When the two halves of a cable plug are screwed together, this piece must lock them by itself, and let go only when a 3 mm screwdriver draws it back. Measured back from the front half's flange face, it runs in a channel 7.1 x 3.3 mm that narrows by 0.5 degrees a side to a floor at 16.7 mm, with side windows from the floor up to 12.5 mm and a driver window 3.4 mm wide from 2 to 7.2 mm; the flange has a notch 5.8 mm wide and 2.05 mm deep. A spring 2.8 mm across, 14.5 mm free and of 0.8 N/mm stands on the floor. Allow for a hand twist of 5 N m at 35 mm radius, about 140 N, outdoors; 100,000 a year.

Acetal slides dry and springs well, and the flat shape moulds in a straight pull. The bolt is 5 mm wide and enters the notch by 1.8 mm. Under 140 N its 5 x 2.8 mm section shears at 10 MPa.

Two legs, 9 mm long and 1.1 mm thick, straddle the spring. Their 0.6 mm barbs snap into the side windows and stop the slide from being pushed out. Going in, each leg bends by about 0.5 mm at its barb, 7 mm from the root: 1.5 x 1.1 x 0.5 / 7² = 1.7% strain. The legs' ends meet the channel's floor after 2.2 mm, which is 0.4 mm more than the bolt needs to clear the notch.

A slot 3.4 mm wide, 1.2 mm high and 1.8 mm deep takes the screwdriver's tip and leaves 1 mm of material behind it. With 11.2 mm between floor and slide, the spring pushes with 3.3 x 0.8 = 2.6 N.

The part in CadQuery (millimetres):

```python
"""Lock slide."""

import math

import cadquery as cq

DRAFT = 0.5
SLIDE_W = 6.6
SLIDE_T = 2.8
SLIDE_L = 5.5
BOLT_W = 5
BOLT_L = 1.8
LEG_T, LEG_L, BARB_L, BARB_H = 1.1, 9, 2, 0.6
BLADE_W = 3.4
BLADE_T = 1.2
BLADE_Z = -2

half, end = SLIDE_W / 2, -SLIDE_L - LEG_L

# bolt, head, and two legs whose square barbs keep it in the channel
outline = (
    cq.Workplane("YZ")
    .moveTo(-BOLT_W / 2, -0.5)
    .lineTo(-BOLT_W / 2, BOLT_L - 0.3)
    .tangentArcPoint((0.3, 0.3))
    .lineTo(BOLT_W / 2 - 0.3, BOLT_L)
    .tangentArcPoint((0.3, -0.3))
    .lineTo(BOLT_W / 2, -0.5)
    .lineTo(half, -0.5)
    .lineTo(half, end + BARB_L)
    .lineTo(half + BARB_H, end + BARB_L)
    .lineTo(half + BARB_H, end + BARB_L - 0.5)
    .lineTo(half - 0.1, end)
    .lineTo(half - LEG_T, end)
    .lineTo(half - LEG_T, -SLIDE_L - 0.7)
    .tangentArcPoint((-0.7, 0.7))
    .lineTo(LEG_T - half + 0.7, -SLIDE_L)
    .tangentArcPoint((-0.7, -0.7))
    .lineTo(LEG_T - half, end)
    .lineTo(0.1 - half, end)
    .lineTo(-half - BARB_H, end + BARB_L - 0.5)
    .lineTo(-half - BARB_H, end + BARB_L)
    .lineTo(-half, end + BARB_L)
    .lineTo(-half, -0.5)
    .close()
    .val()
)
drafted = outline.offset2D(-SLIDE_T * math.tan(math.radians(DRAFT)), "intersection")[0]
slide = cq.Workplane(
    obj=cq.Solid.makeLoft([outline, drafted.moved(cq.Location((SLIDE_T, 0, 0)))], True)
)

# slot for the screwdriver
slot = (
    cq.Workplane("YZ", origin=(SLIDE_T, 0, BLADE_Z - BLADE_T / 2))
    .rect(BLADE_W, BLADE_T)
    .extrude(-(SLIDE_T - 1), taper=2)
)

result = slide.cut(slot)
```
